A 250 g drone meets walls at 1.5 m/s with the four corners of its upper guard plate, and this piece has to take the knock; 12,000 are needed a year. Measured from the rotor's axis, the 2 mm plate has a round rim of 29 mm radius and, toward the corner, a lug of 2.8 mm radius centred at 29.4 mm. Fillets of 4 mm radius join the lug to the rim. An M2 screw at the lug's centre has a 3.8 mm head that seats on a metal sleeve, 3 mm across and 1 mm high, on top of the plate. Two 1.8 mm holes go through the plate at 26.1 mm radius, 29.5° to each side of the corner. A second plate lies 22 mm lower; its corner reaches 32.2 mm from the same axis and must not touch the wall first.

It must yield, spring back and stay on, so I choose TPU. At 12,000 a year a small injection tool pays, and the piece draws straight up and down.

It wraps the rim over 46.5° to each side. Over the middle 27° each way, 2.25 mm of TPU stands outside the plate, and it thins toward the tips. The nose reaches 33.7 mm, which puts it 1.5 mm ahead of the lower plate's corner and leaves 1.45 mm of TPU over the lug.

A 1.2 mm lip lies on top of the plate. The sleeve passes through it in a 3 mm hole and is 0.2 mm lower, so the screw head pinches the lip lightly while the sleeve takes the clamping. Two tabs reach inward to pegs of 2.05 mm, which squeeze into the 1.8 mm holes and stop the bumper from turning about the screw. Their ends are chamfered to start easily.

The part in FreeCAD (millimetres):

```python
"""Bumper. About its rotor's axis, z = 0 on top of the upper plate, the corner screw toward +x."""

import math
import FreeCAD as App
import Part
from FreeCAD import Vector


def polar(radius, degrees):
    return Vector(radius * math.cos(math.radians(degrees)), radius * math.sin(math.radians(degrees)), 0)


GRIP = 0.25  # by which a peg is larger than its hole, and the chamfer at its end
PLATE = 2
POST_CIRCLE = 29.4
LUG_R, BLEND, CORNER = 2.8, 4, 1
UPPER_RING = (26.5, 29)
NUB_CIRCLE = 26.1
NUB_ANGLE = 29.5
PEG_D = 1.8
BUMPER_R, BUMPER_TIP_R, BUMPER_SPAN, BUMPER_FULL = (27, 31.3), (27.5, 30), 46.5, 27
BUMPER_TOP, BUMPER_EDGE, BUMPER_PLAY = 1.2, 0.85, 0.05
BUMPER_NOSE, BUMPER_NOSE_R, BUMPER_TAB_R, BUMPER_TAB_CIRCLE = 33.7, 6, 2.4, 26.5
SPACER = (3, 1)  # carries the corner screw's load past the TPU
AXIS = Vector(0, 0, 0)


def meet(c1, r1, c2, r2, side):
    """The point r1 from c1 and r2 from c2, to the left of the way from c1 to c2 if side is 1, to the right if -1."""
    way = c2 - c1
    d = way.Length
    way.normalize()
    along = (d * d + r1 * r1 - r2 * r2) / (2 * d)
    across = math.sqrt(r1 * r1 - along * along)
    return c1 + way * along + Vector(-way.y, way.x, 0) * (side * across)


def touch(centre, radius, p):
    """The point of a circle that lies toward p."""
    way = p - centre
    way.normalize()
    return centre + way * radius


def arc(centre, a, b):
    """The shorter arc from a to b."""
    middle = touch(centre, (a - centre).Length, centre + (a - centre) + (b - centre))
    return Part.Arc(a, middle, b).toShape()


def tangent_circle(start, end):
    """Centre and radius of the arc to end that leaves a circle about the axis smoothly at start."""
    chord = end - start
    out = start / start.Length
    k = chord.dot(chord) / (2 * chord.dot(out))
    return start + out * k, abs(k)


def tip_corner(centre, radius, s):
    """Centre of a corner's rounding at the bumper's end, and where it touches the end."""
    along = polar(1, s * BUMPER_SPAN)
    inset = polar(CORNER, s * (BUMPER_SPAN - 90))
    w = centre - inset
    t = w.dot(along) + math.sqrt(w.dot(along) ** 2 - w.dot(w) + radius ** 2)
    return inset + along * t, along * t


def prism(edges, z, height):
    face = Part.Face(Part.Wire(Part.sortEdges(edges)[0]))
    return face.translated(Vector(0, 0, z)).extrude(Vector(0, 0, height))


def rim_room():
    """What the upper plate's rim and corner lug take out of a bumper."""
    ring, lug = UPPER_RING[1] + BUMPER_PLAY, LUG_R + BUMPER_PLAY
    post = Vector(POST_CIRCLE, 0, 0)
    blends = [meet(AXIS, ring + BLEND, post, lug + BLEND, s) for s in (-1, 1)]
    on_ring = [touch(AXIS, ring, b) for b in blends]
    on_lug = [touch(post, lug, b) for b in blends]
    edges = [arc(b, p, q) for b, p, q in zip(blends, on_ring, on_lug)]
    edges.append(arc(post, *on_lug))
    edges.append(Part.Arc(on_ring[1], Vector(-ring, 0, 0), on_ring[0]).toShape())
    return prism(edges, -PLATE, PLATE)


# plan
inner_r, outer_r = BUMPER_R
nose = Vector(BUMPER_NOSE - BUMPER_NOSE_R, 0, 0)
edges, nose_ends, inner_ends = [], [], []
for s in (-1, 1):
    full = polar(outer_r, s * BUMPER_FULL)
    inner_c, inner_bend = tangent_circle(polar(inner_r, s * BUMPER_FULL), polar(BUMPER_TIP_R[0], s * BUMPER_SPAN))
    outer_c, outer_bend = tangent_circle(full, polar(BUMPER_TIP_R[1], s * BUMPER_SPAN))
    tab = polar(BUMPER_TAB_CIRCLE, s * NUB_ANGLE)

    # centres of the roundings
    blend = meet(AXIS, outer_r + 2 * BLEND, nose, BUMPER_NOSE_R + 2 * BLEND, s)
    outer_tip, outer_end = tip_corner(outer_c, outer_bend - CORNER, s)
    inner_tip, inner_end = tip_corner(inner_c, inner_bend + CORNER, s)
    far = meet(inner_c, inner_bend - CORNER, tab, BUMPER_TAB_R + CORNER, s)
    near = meet(AXIS, inner_r - CORNER, tab, BUMPER_TAB_R + CORNER, -s)

    # from the nose round the end to the inner side
    p = [
        touch(nose, BUMPER_NOSE_R, blend),
        touch(AXIS, outer_r, blend),
        full,
        touch(outer_c, outer_bend, outer_tip),
        outer_end,
        inner_end,
        touch(inner_c, inner_bend, inner_tip),
        touch(inner_c, inner_bend, far),
        touch(tab, BUMPER_TAB_R, far),
        touch(tab, BUMPER_TAB_R, near),
        touch(AXIS, inner_r, near),
    ]
    edges += [
        arc(blend, p[0], p[1]),
        arc(AXIS, p[1], p[2]),
        arc(outer_c, p[2], p[3]),
        arc(outer_tip, p[3], p[4]),
        Part.LineSegment(p[4], p[5]).toShape(),
        arc(inner_tip, p[5], p[6]),
        arc(inner_c, p[6], p[7]),
        arc(far, p[7], p[8]),
        arc(tab, p[8], p[9]),
        arc(near, p[9], p[10]),
    ]
    nose_ends.append(p[0])
    inner_ends.append(p[-1])
edges.append(arc(nose, *nose_ends))
edges.append(arc(AXIS, *inner_ends))

bumper = prism(edges, -PLATE, PLATE + BUMPER_TOP)
bumper = bumper.makeFillet(BUMPER_EDGE, [e for e in bumper.Edges if e.CenterOfMass.z > BUMPER_TOP - 0.001])
bumper = bumper.cut(rim_room())

# pegs
for s in (-1, 1):
    peg = Part.makeCylinder((PEG_D + GRIP) / 2, PLATE, polar(NUB_CIRCLE, s * NUB_ANGLE) - Vector(0, 0, PLATE))
    peg = peg.makeChamfer(GRIP, [e for e in peg.Edges if e.CenterOfMass.z < -PLATE + 0.001])
    bumper = bumper.fuse(peg)

bumper = bumper.cut(Part.makeCylinder(SPACER[0] / 2, BUMPER_TOP, Vector(POST_CIRCLE, 0, 0)))

result = bumper.removeSplitter()
Part.show(result)
```
